Two power supplies slide in side by side from the rear of a rack server. This part separates them, guides them and holds the left one's latch.

Take the rear edge of the chassis and the underside of its floor as datum. The floor is 1.0 mm sheet; a 0.8 mm deck above has its underside at 41.3 mm. Both may be pierced, but nothing may stand out below the floor or above the deck, where the cover lies. The supplies are 68 mm wide, and the two bays share 142 mm.

The latch nose is 9 mm long and 7 mm high. It springs out sideways, centred 19 mm in and 32 mm up. Someone may tug a locked supply with 100 N. The edge of the system board crosses the path 184 mm in. Yearly need: 200,000.

A flat sheet is enough, because floor and deck can hold it upright along both edges. It is blanked from 0.8 mm galvanised steel with no bends. That leaves about 5 mm of the shared width as running play for the two supplies.

Two tabs at the bottom and two at the top, each 12 mm long, enter slots in floor and deck and are laser-welded from outside. The lower tabs stop 0.1 mm inside the floor's underside, and the upper ones end level with the deck, so the cover lies flat.

The latch window is 10 x 8 mm, half a millimetre larger than the nose all round. A 100 N tug on its 7 mm contact gives 100 / (7 x 0.8) = 18 MPa of bearing pressure, and 14 mm of sheet remains behind it.

The sheet is 176 mm long and ends 8 mm before the system board. Its corners are rounded to 1 mm.

The part in CadQuery (millimetres):

```python
"""Supply divider."""

import cadquery as cq

HEIGHT = 42.9
T, S = 1.0, 0.8  # heavy and light sheet
DECK = HEIGHT - S  # level on which the cover lies
TAB_L = 12
SUPPLY_TABS = [48, 116]
SUPPLY_CATCH = ((14, 24), (28, 36))


def rounded_plate(us, vs, r):
    return (
        cq.Workplane("YZ")
        .center(sum(us) / 2, sum(vs) / 2)
        .box(us[1] - us[0], vs[1] - vs[0], S)
        .edges("|X")
        .fillet(r)
    )


tabs = (
    cq.Workplane("YZ")
    .pushPoints([(y, (0.1 + DECK) / 2) for y in SUPPLY_TABS])
    .box(TAB_L, DECK - 0.1, S)
)

divider = (
    rounded_plate((0, 176), (T, DECK - S), 1)
    .union(tabs)
    .cut(rounded_plate(*SUPPLY_CATCH, 1))
)

result = divider
```
